This part carries a small dancing robot's ball head and turns it. Datum: outer face of the neck motor's horn, z = 0, axis upright. Sizes in mm.

- Horn: four 3.42 holes, 3.5 deep, on a 14 circle, 45° from straight ahead; centre recess 6.4 wide, 1.3 deep; M3 screw.
- Plain bearing: bore 24.24, z 4.5 to 9.5.
- Head: front and rear shells, inner radius 45 about z 55.3. Neck hole 24.2. Roof z 90.8 to 92.8, with a 30.2 hole and side slots 2.5 wide, reaching 18.7 from the axis.
- At z 71.8 a 4.2 boss enters from the front and a 6.6 well from the rear.
- Two 1 mm wires enter low at the front (plug needs 5.8 x 6.5) and leave forward under the boss. Turning ±60° mustn't strain them.
- Loads: 1.9 N m; falls, taken as 200 N on the face.
- 10,000 a year.

A fall on the face is the hard case, so the head gets a tube from horn to roof instead of tabs at the neck. It is moulded in PC-ABS, which is tough and lets pegs be pressed into the horn. I estimate 28 MPa at 200 N, to be tested.

The lower end is a 24 mm hub with four 3.5 mm pegs, 0.08 tight, and a 2 mm floor for the screw. Just above the neck hole the tube steps out over the shells, so the head can't lift off. It widens to 30 mm at the roof, where two keys 2.4 mm thick fill the side slots and turn the head. Shoulders under the keys stop the roof 0.4 mm down.

Slots open to the top clear the boss and the well, so the shells close round the finished post. Below the front slot a slit grips the wires at about z 64, so that a pull on them stops there. Its floor is 0.9 mm wide, which with the draft makes 0.91 to 0.93 mm at the wires; a 1 mm floor would make 1.01 to 1.03 mm and leave them loose.

The wires' opening in the hub turns with the tube and swings 12 mm to either side, so the turn is taken up below the hub, where the wires need slack for it. The opening narrows upward from 6.08 to 5.94 mm, so the 5.8 mm plug passes. If it were 0.3 mm narrower and had 1° of draft instead of 0.6°, it would end at 5.54 mm and stop the plug. The pegs beside it are 6.4 mm apart, which leaves 0.16 mm of floor between the opening and each.

The part in CadQuery (millimetres):

```python
"""Head base. A tube from the neck's horn to the roof of the head, so that a fall on the face bends no tab."""

import math
import cadquery as cq

NECK_Z = 342.7  # top of the collar
HEAD_Z = 389.5  # centre of the head
WALL = 2
FINE_DRAFT = 0.6  # ribs, bosses and bores
BOSS_D = 4.2
WELL_D = 6.6
HORN_IN = 18
HORN_SEAT = 20.2
HORN_OUT = 21.5
HORN_WELL = 6.4  # round the head of its screw
PEG_CIRCLE, PEG_D = 14, 3.5
HUB_D, HUB_DEEP = 24, 8.5  # hubs of neck and shoulders, and how far their horns lie inside the torso
HUB_SLOT = (3.05, 6.5)  # half width and height; a lead's plug is threaded through it
FINE_WIRE = 1
HEAD_R = 47
HEAD_ROOF = 37.5  # flat under the crown cap
CROWN_SCREW = (0, 16.5)  # goes through the crown's tab into the eye mask
POST_R, POST_STEP = 15, 13.7  # the neck's post in the roof of the head, and where it steps out over the neck hole
POST_KEY, POST_KEY_T = 18.5, 2.4  # reach and thickness of its two keys, which turn the head


def slope(degrees):
    return math.tan(math.radians(degrees))


def prism(x0, x1, y0, y1, z0, z1, draft=FINE_DRAFT):
    """A rectangle at z0, drawn to z1 and narrowing by the draft (a negative one widens)."""
    width, depth = x1 - x0, y1 - y0
    narrowing = 2 * abs(z1 - z0) * slope(draft)
    return (
        cq.Workplane("XY", origin=((x0 + x1) / 2, (y0 + y1) / 2, z0))
        .rect(width, depth)
        .workplane(offset=z1 - z0)
        .rect(width - narrowing, depth - narrowing)
        .loft(ruled=True)
    )


def pegs(tip, root):
    """They fit the holes in a horn, and so have no draft."""
    return (
        cq.Workplane("XY", origin=(0, 0, tip))
        .polarArray(PEG_CIRCLE / 2, 45, 360, 4)
        .circle(PEG_D / 2)
        .extrude(root - tip)
        .faces("<Z")
        .edges()
        .chamfer(0.3)
    )


HEAD_BASE_Z = NECK_Z - HUB_DEEP
POST_CENTRE = HEAD_Z - HEAD_BASE_Z
POST_SHOULDER = POST_CENTRE + HEAD_ROOF - WALL - 0.4  # the head's roof lies on it
POST_CLIP = POST_CENTRE + CROWN_SCREW[1] - 9  # floor of the slit that grips the eyes' lead


def post_slots():
    """Open to the top: at the front for the mask's boss, with a slit for the eyes' lead under it, 0.1 narrower than a wire, and at the rear for the screw's well."""
    screw, near, far, end = POST_CENTRE + CROWN_SCREW[1], 9, POST_R + 1.5, POST_SHOULDER + 4
    boss, slit, well = BOSS_D / 2 + 0.4, FINE_WIRE / 2 - 0.05, WELL_D / 2 + 0.4
    return [
        prism(-boss, boss, -far, -near, screw - BOSS_D / 2 - 0.5, end, -FINE_DRAFT),
        prism(-slit, slit, -far, -near, POST_CLIP, end, -FINE_DRAFT),
        prism(-well, well, near, far, screw - WELL_D / 2 - 0.5, end, -FINE_DRAFT),
    ]


def seat(radius):
    """Its step lies on the inside of the shells."""
    return POST_CENTRE - math.sqrt((HEAD_R - WALL) ** 2 - radius**2) + 0.1


r, top, key = HUB_D / 2, POST_SHOULDER + WALL + 0.2, POST_KEY_T / 2
horn_seat, well = HORN_SEAT - HORN_OUT, HORN_WELL / 2 - 0.1

# A cup that sits on a horn with four pegs, and the post above it
profile = [
    (0, horn_seat),
    (well - 0.3, horn_seat),
    (well, horn_seat + 0.3),
    (well, 0),
    (r - 0.6, 0),
    (r - 0.1, 0.5),
    (r + 0.03, seat(r)),
    (POST_STEP, seat(POST_STEP)),
    (POST_R, POST_SHOULDER - 1),
    (POST_R, top),
    (POST_R - WALL, top),
    (POST_STEP - WALL + 0.1, seat(r) + 12),
    (r - WALL + 0.15, seat(r)),
    (r - WALL, WALL),
    (0, WALL),
]
section = (
    cq.Sketch()
    .polygon([*profile, profile[0]])
    .vertices(cq.selectors.NearestToPointSelector((r + 0.03, seat(r), 0)))
    .fillet(0.2)
    .reset()
    .vertices(cq.selectors.NearestToPointSelector((r - WALL, WALL, 0)))
    .fillet(0.8)
    .reset()
)
half, high = HUB_SLOT
base = (
    cq.Workplane("XZ")
    .placeSketch(section)
    .revolve(360, (0, 0, 0), (0, 1, 0))
    .union(pegs(HORN_IN - HORN_OUT + 0.35, 1))
    .cut(cq.Workplane("XY").cylinder(10, 1.6))
    .cut(prism(-half, half, -14, -3.8, -1, high))
)

for side in (-1, 1):
    fin = [
        (side * x, z)
        for x, z in (
            (POST_R - 1, POST_SHOULDER - 22),
            (POST_KEY + 4, POST_SHOULDER - 1.5),
            (POST_KEY + 4, POST_SHOULDER),
            (POST_KEY, POST_SHOULDER),
            (POST_KEY, top),
            (POST_R - 1, top),
        )
    ]
    base = base.union(
        cq.Workplane("XZ")
        .polyline(fin)
        .close()
        .extrude(2 * key, both=True)
        .intersect(prism(-30, 30, -key, key, top, POST_SHOULDER - 24))
    )

for slot in post_slots():
    base = base.cut(slot)

result = base
```
